A leg exoskeleton hangs from the wearer's belt by a plastic fitting, which swings through 130° as the hip bends. This pin is its pivot.

Take the leg-side face of the aluminium thigh link as datum. The link has a flat-bottomed seat, 8 mm in diameter and 6 deep, with a 4.5 mm hole going on through the remaining 6 mm to the outer face. An M4 x 14 button-head screw comes in from there. On the leg side follow a steel shim, 14 mm across and 0.5 thick, and the fitting, 6 thick with an 8.25 mm bore. The fitting must stay free to turn once the screw is tight. The pin carries the unit's weight, say 65 N with jolts. A strap may hang over its end, next to sweaty clothing. 200 a year.

The screw must pull on the link and never on the plastic. So the pin is a shouldered spacer: its 12.7 mm shank bottoms in the 6 mm seat and leaves 6.7 mm for shim and fitting, which need 6.5. The fitting keeps 0.2 mm of play however hard the screw is tightened.

The shank is 7.97 mm in diameter, a slip fit in the link and a running fit in the plastic. Load is no issue. 65 N at 3.7 mm from the link gives 240 N mm, about 5 MPa even with the tapped hole.

I turn it from 303 stainless, which cuts cleanly. Its sulphur lets sweat stain and pit it sooner than 304, but at 5 MPa shallow pits do no harm. The flange is a 14 mm hexagon, so a spanner can hold it against the screw. It is only 2 mm thick with its corners eased, because the strap lies over it. The M4 thread is 9.5 mm deep, and the screw enters 8.

The part in FreeCAD (millimetres):

```python
"""Swivel pin. A spanner holds its flange against the screw.

z = 0 is the shank's end on the seat's floor, 6 mm inside the link's leg-side face; the flange lies at -z, toward the leg.
Only FITTING_Z counts from the link's outer face.
"""

import math
import FreeCAD as App
import Part
from FreeCAD import Vector

THIGH_T = 12
LEAD_IN = 0.5
SWIVEL_D = 8
SWIVEL_SEAT = 6
SWIVEL_PLAY = 0.7
FITTING_T = 6
FITTING_Z = -THIGH_T - SWIVEL_PLAY - FITTING_T
PIN_FLANGE_AF, PIN_FLANGE_T = 14, 2
SLIP = 0.015
PITCH = {2: 0.4, 2.5: 0.45, 3: 0.5, 4: 0.7, 8: 1}  # M8 is fine


def polar(r, angle):
    return r * math.cos(math.radians(angle)), r * math.sin(math.radians(angle))


def tapped(d, depth):
    """A blind tapped hole below z = 0, with room under the tap."""
    core, drilled = (d - PITCH[d]) / 2, depth + 2 * PITCH[d]
    thread = Part.makeCylinder(d / 2, depth, Vector(0, 0, -depth))
    return thread.fuse(Part.makeCylinder(core, drilled - depth, Vector(0, 0, -drilled)))


SWIVEL_PIN_L, SWIVEL_THREAD = -THIGH_T + SWIVEL_SEAT - FITTING_Z, 9.5
SWIVEL_END, PIN_FLANGE_R = -SWIVEL_PIN_L - PIN_FLANGE_T, PIN_FLANGE_AF / 2 + 1.3
SWIVEL_SHANK_R = SWIVEL_D / 2 - SLIP
SWIVEL_CROWN = 0.8


def hex_socket(af, depth):
    corners = [Vector(*polar(af / math.sqrt(3), 60 * k), 0) for k in range(6)]
    return Part.Face(Part.makePolygon(corners + corners[:1])).extrude(Vector(0, 0, -depth))


lead_in = Part.makeCone(SWIVEL_SHANK_R, SWIVEL_SHANK_R - LEAD_IN, LEAD_IN, Vector(0, 0, -LEAD_IN))
shank = Part.makeCylinder(SWIVEL_SHANK_R, SWIVEL_PIN_L - LEAD_IN, Vector(0, 0, -SWIVEL_PIN_L))
flange = Part.makeCylinder(PIN_FLANGE_R, PIN_FLANGE_T - SWIVEL_CROWN, Vector(0, 0, SWIVEL_END + SWIVEL_CROWN))
crown = Part.makeCone(PIN_FLANGE_AF / 2 - 0.2, PIN_FLANGE_R, SWIVEL_CROWN, Vector(0, 0, SWIVEL_END))

pin = shank.multiFuse([lead_in, flange, crown]).removeSplitter()
pin = pin.common(hex_socket(PIN_FLANGE_AF, -SWIVEL_END))
pin = pin.cut(tapped(4, SWIVEL_THREAD)).removeSplitter()

result = pin
Part.show(result)
```
